This is the bed of a 200 mm ball screw axis; everything else bolts to it. Datum: motor end x = 0, underside z = 0, centre plane y = 0.

- End plates at x = 0 and 300: M4 at y ±16.5, z 9.5, reaching 12.3 mm in; 3 mm dowels at y ±17.5, z 3.5.
- Guide rail 12 wide, x 47.5 to 297.5, underside z 11.5, reference side y -6. Ten M3 screws enter a loose 6 x 4 steel strip, top at z 10; tips reach z 5.
- Guide block 27 wide, underside z 14.5; carriage underside z 23.5.
- Bearing support: sole z 12.2, 28.6 wide, x 9.5 to 41; M3 at x 14 and 27, dowels at x 36.5, all y ±10.
- Host: M4 square nuts at y ±10, any x, inserted with the plates on.
- Switches: M3 hexagon nuts along both sides, z 17.
- Stall: 1,570 N parts support and tail plate at z 41.
- Indoors; 1,200 a year.

Nuts at any position call for continuous slots, and 1,200 pieces are 360 m a year, so I extrude the section in 6063-T6. It is a channel 42 wide with a 12.5 mm floor. The walls rise to 22.5, 1 mm below the carriage, and stand 1 mm from the block on each side.

The stall pulls 32 mm above the section's centre. That gives about 53 MPa at the channel's rims, at the weakest place.

An extruded face is not true enough for a rail. A seat 12.06 wide is milled to z = 11.5, with its -y flank as reference. The support's pad is milled to 12.2 beside it.

The strip's slot leaves 4.4 mm below it; a relief 7 wide and 2.2 deep evens that wall. Two entries of 12 x 7.6 mm at mid-length let square nuts drop in and slide either way. No host screw can hold at the entries themselves.

The model, in build123d:

```python
"""Base."""

import math
from build123d import *

STROKE = 200
CARRIAGE_L = 59
SUPPORT_X = 41                          # the support's face toward the carriage
BASE_L = SUPPORT_X + CARRIAGE_L + STROKE
MOUTH = 0.3                             # chamfer of small holes
PITCH = {2.5: 0.45, 3: 0.5, 4: 0.7}
RUN_OUT = 3                             # pitches drilled below a blind thread
BASE_W, BASE_H = 42, 22.5
CHANNEL_W, FLOOR_Z = 29, 12.5
CORNER_R, SLOT_R = 0.8, 0.4
SEAT_Z, SEAT_PLAY = 11.5, 0.06          # milled seat of the rail
SEAT_Y = SEAT_PLAY / 2                  # centre of this seat: its -y flank is the reference, and the play lies at +y
SIDE_SLOT_Z = 17
SIDE_SLOT = (3.5, 1.4, 5.7, 2.8)        # opening, lip, width and depth of the room, which keys ISO 4032 M3 nuts
PAD_Z, PAD_L, PAD_R = 12.2, 46, 4       # the support's pad, milled with the rail's seat
TOP_SLOT = (4, 2.5, 6.8, 5.6)           # for the nut strip, its room
BOTTOM_SLOT = (4.5, 1.8, 7.4, 3.5)      # for DIN 557 M4 square nuts
BOTTOM_SLOT_Y = 10
ENTRY_L, ENTRY_W, ENTRY_R, ENTRY_DEPTH = 12, 7.6, 2, 2.4    # the square nuts drop in here and slide either way
ENTRIES = [(BASE_L / 2, side * BOTTOM_SLOT_Y) for side in (-1, 1)]
RELIEF_W, RELIEF_H = 7, 2.2             # evens the wall under the rail
END_SCREW_Y, END_SCREW_Z = 16.5, 9.5
END_THREAD = 14
DOWEL_D = 3
DOWEL_Y, DOWEL_Z, DOWEL_IN = 17.5, 3.5, 5
DOWEL_SEAT_D = DOWEL_D - 0.02           # pressed, in the base
DOWEL_DRILL, DOWEL_RUN_OUT = 2.8, 0.5   # the drilled hole below a reamed one
END_SCREWS = [(side * END_SCREW_Y, END_SCREW_Z) for side in (-1, 1)]
DOWELS = [(side * DOWEL_Y, DOWEL_Z) for side in (-1, 1)]
RAIL_W = 12
SUPPORT_T = 9
FOOT_THREAD = PAD_Z - BOTTOM_SLOT[1] - BOTTOM_SLOT[3]       # through the base's floor
FOOT_HOLES = [(x, side * BOTTOM_SLOT_Y) for x in (-14, -27) for side in (-1, 1)]
FOOT_DOWELS = [(-SUPPORT_T / 2, side * BOTTOM_SLOT_Y) for side in (-1, 1)]      # they take the thrust


def facing(direction, *points):
    """Places on a face that looks along direction."""
    return [Plane(origin=point, z_dir=direction).location for point in points]


def chamfered_hole(d, depth, size=MOUTH):
    Hole(d / 2, depth)
    Cone(d / 2, d / 2 + size, size, align=(Align.CENTER, Align.CENTER, Align.MAX), mode=Mode.SUBTRACT)


def tapped_hole(d, depth):
    """A blind thread with its tap drill below."""
    chamfered_hole(d, depth)
    Hole((d - PITCH[d]) / 2, depth + RUN_OUT * PITCH[d])


def dowel_hole(d, depth):
    """A blind reamed hole with its drilled end below."""
    chamfered_hole(d, depth)
    Hole(DOWEL_DRILL / 2, depth + DOWEL_RUN_OUT)


def groove(width, mouth_z, floor_z):
    """The section of a shallow locating groove along x, with its lead-in."""
    flank = [(width / 2 + MOUTH, mouth_z), (width / 2, mouth_z + math.copysign(MOUTH, floor_z - mouth_z)), (width / 2, floor_z)]
    with BuildSketch(Plane.YZ) as section:
        with Locations((SEAT_Y, 0)):
            Polygon(*flank, *[(-y, z) for y, z in flank[::-1]], align=None)
    return section.sketch


def t_slot(slot, mouth, inward):
    """A T-slot's corners, for an outline that runs anticlockwise."""
    opening, lip, width, depth = slot
    half = [(opening / 2, 0), (opening / 2, lip), (width / 2, lip), (width / 2, lip + depth)]
    corners = [(-a, b) for a, b in half] + half[::-1]
    return [(mouth[0] + a * inward[1] + b * inward[0], mouth[1] - a * inward[0] + b * inward[1], SLOT_R) for a, b in corners]


def base_outline():
    """The extrusion's corners as y, z and radius."""
    right = [
        (RELIEF_W / 2, RELIEF_H, CORNER_R), (RELIEF_W / 2, 0, SLOT_R),
        *t_slot(BOTTOM_SLOT, (BOTTOM_SLOT_Y, 0), (0, 1)),
        (BASE_W / 2, 0, CORNER_R),
        *t_slot(SIDE_SLOT, (BASE_W / 2, SIDE_SLOT_Z), (-1, 0)),
        (BASE_W / 2, BASE_H, CORNER_R), (CHANNEL_W / 2, BASE_H, SLOT_R), (CHANNEL_W / 2, FLOOR_Z, CORNER_R),
    ]
    return right + t_slot(TOP_SLOT, (0, FLOOR_Z), (0, -1)) + [(-y, z, r) for y, z, r in right[::-1]]


def base_section():
    corners = base_outline()
    with BuildSketch() as section:
        Polygon(*[(y, z) for y, z, _ in corners], align=None)
        for radius in (CORNER_R, SLOT_R):
            spots = [(y, z) for y, z, r in corners if r == radius]
            fillet([v for v in section.vertices() if any(math.dist((v.X, v.Y), s) < 0.01 for s in spots)], radius)
    return section.sketch


with BuildPart() as base:
    extrude(Plane.YZ * base_section(), amount=BASE_L, dir=(1, 0, 0))
    extrude(groove(RAIL_W + SEAT_PLAY, FLOOR_Z, SEAT_Z), amount=BASE_L, both=True, mode=Mode.SUBTRACT)
    with BuildSketch(Plane.XY.offset(PAD_Z)):
        RectangleRounded(2 * PAD_L, CHANNEL_W, PAD_R)
    extrude(amount=BASE_H, mode=Mode.SUBTRACT)
    with Locations(*[(SUPPORT_X + x, y, PAD_Z) for x, y in FOOT_HOLES]):
        chamfered_hole(3, FOOT_THREAD + 1)
    with Locations(*[(SUPPORT_X + x, y, PAD_Z) for x, y in FOOT_DOWELS]):
        dowel_hole(DOWEL_SEAT_D, DOWEL_IN)
    with BuildSketch():
        with Locations(*ENTRIES):
            RectangleRounded(ENTRY_L, ENTRY_W, ENTRY_R)
    extrude(amount=ENTRY_DEPTH, mode=Mode.SUBTRACT)
    for x, way in ((0, -1), (BASE_L, 1)):
        with Locations(*facing((way, 0, 0), *[(x, y, z) for y, z in END_SCREWS])):
            tapped_hole(4, END_THREAD)
        with Locations(*facing((way, 0, 0), *[(x, y, z) for y, z in DOWELS])):
            dowel_hole(DOWEL_SEAT_D, DOWEL_IN)

result = base.part
```
